In a disc-type tool magazine, an air cylinder lowers a fork by 71 mm to tilt a tool pot, and a shield has to ride on the fork and shield the pot's roller from what flies at it from the front, amid chips and coolant mist. It sits on the fork's flat front face, 22 mm wide and 63.5 mm high; measured down from the top edge of that face, the centre of the 26 mm roller lies at 39.5 mm, and the lever that holds the roller is 36 mm wide. Raised, the shield must stay within 255 mm of the disc's axis, which lies 183 mm above that edge, because the fronts of the other pots pass just outside this radius; lowered, it has a pot 50 mm to each side of the fork's middle; it moves at 120 mm/s without any load, and we need 400 a year.

The shield carries nothing and only has to stop what flies at the roller, so a flat piece of 2 mm S235 will do. It is laser-cut without any bend, and zinc-plated against the coolant mist.

Its width is 70 mm. That covers the 36 mm lever with 17 mm to spare on each side, and still leaves 15 mm to the neighbouring pots when the fork is down. It is 66.5 mm high, from 2 mm above the fork's top edge to 12 mm below the roller. Its lower corners then lie 250 mm from the disc's axis, so the passing pots clear them by 5 mm.

The fork is only 22 mm wide, so the two 5.5 mm holes for M5 screws stand one above the other on the centre line, 12 mm apart. Two screws also keep the plate from turning. The corners are rounded to 3 mm.

CAD program (OpenSCAD, mm):

```openscad
// Fork cover, in its raised place. The origin lies on the disc's axis, 183 above the top edge of the fork's front face
// and 18 in front of that face; x runs to the right, y to the rear and z up.

$fn = 96;

POT_CIRCLE_R = 306.5;
PIVOT_OFF = 49;
PIVOT_R = POT_CIRCLE_R - PIVOT_OFF;
POT_LEVER = 35;
ROLLER_R = PIVOT_R - POT_LEVER;
FORK_TOP = -183;
FORK_FRONT = 18;
FORK_FOOT = -ROLLER_R - 27;
FORK_COVER_W = 70;
FORK_COVER_T = 2;
FORK_COVER_SCREWS = [for (z = [7, 19]) [0, FORK_TOP - z]];


// A rounded rectangle between two corners.
module rounded_rectangle(us, vs, corner) {
    translate([us[0], vs[0]])
        offset(r = corner)
            offset(delta = -corner)
                square([us[1] - us[0], vs[1] - vs[0]]);
}


// The profile is seen from the front, with coordinates x and z.
translate([0, FORK_FRONT, 0])
    rotate([90, 0, 0])
        linear_extrude(height = FORK_COVER_T)
            difference() {
                rounded_rectangle([-FORK_COVER_W / 2, FORK_COVER_W / 2], [FORK_FOOT + 2, FORK_TOP + 2], 3);
                for (place = FORK_COVER_SCREWS)
                    translate(place)
                        circle(d = 5.5);
            }
```
